At the top of a 4 mm carbon rod, a GPS and compass puck needs a level place to be taped down. The puck weighs 25 g, is 54 mm across and 14 mm high, and its underside is flat over 45 mm. Its cable leaves that underside about 22 mm from the axis and must hang free. A hand may knock the puck sideways with 5 N at half its height. The seat must not disturb a compass, and must come off the rod for repair. Only one is built a year, for flying in dry weather.

Near a compass I keep steel down to one small screw, so the body is 6061-T6 aluminium, turned in one piece and anodised.

The tape wants area and the cable wants room. A 39 mm disc, 2 mm thick, stays within the puck's flat and ends just inside the cable's exit. Below it a cone narrows from 15 mm to a 10 mm boss, so the disc is backed near its middle. The whole is 12 mm high.

The rod enters a 4.1 mm socket, 9 mm deep, with a countersunk mouth; 3 mm of metal remains above it. A 5 N knock acts 19 mm above the mouth and gives 95 N mm, which the socket takes as a pair of forces of about 16 N. An M3 set screw, 3 mm above the mouth, holds the rod. It sits in a wall of nearly 3 mm, so a 3 mm screw ends flush.

The part in CadQuery (millimetres):

```python
"""Puck seat."""

import cadquery as cq

MAST_BORE = 4.1
DISH_D, DISH_T, DISH_H, DISH_BOSS_D, DISH_CONE_D, DISH_SOCKET, DISH_SET_Z = 39, 2, 12, 10, 15, 9, 3
PUCK_SEAT_PROFILE = (
    (DISH_BOSS_D - 1, 0), (DISH_BOSS_D, 0.5), (DISH_BOSS_D, 2 * DISH_SET_Z), (DISH_CONE_D, DISH_H - DISH_T),
    (DISH_D - 1, DISH_H - DISH_T), (DISH_D, DISH_H - DISH_T + 0.5), (DISH_D, DISH_H))
MAST_MOUTH = MAST_BORE + 0.7

seat = (
    cq.Workplane("XZ")
    .polyline([(0, 0), *[(d / 2, z) for d, z in PUCK_SEAT_PROFILE], (0, DISH_H)])
    .close()
    .revolve(360, (0, 0), (0, 1))
    .faces("<Z")
    .workplane(origin=(0, 0, 0))
    .cskHole(MAST_BORE, MAST_MOUTH, 90, depth=DISH_SOCKET)
)
set_screw = cq.Workplane("YZ", origin=(0, 0, DISH_SET_Z)).circle(1.5).extrude(DISH_BOSS_D)  # M3 set screw

result = seat.cut(set_screw)
```
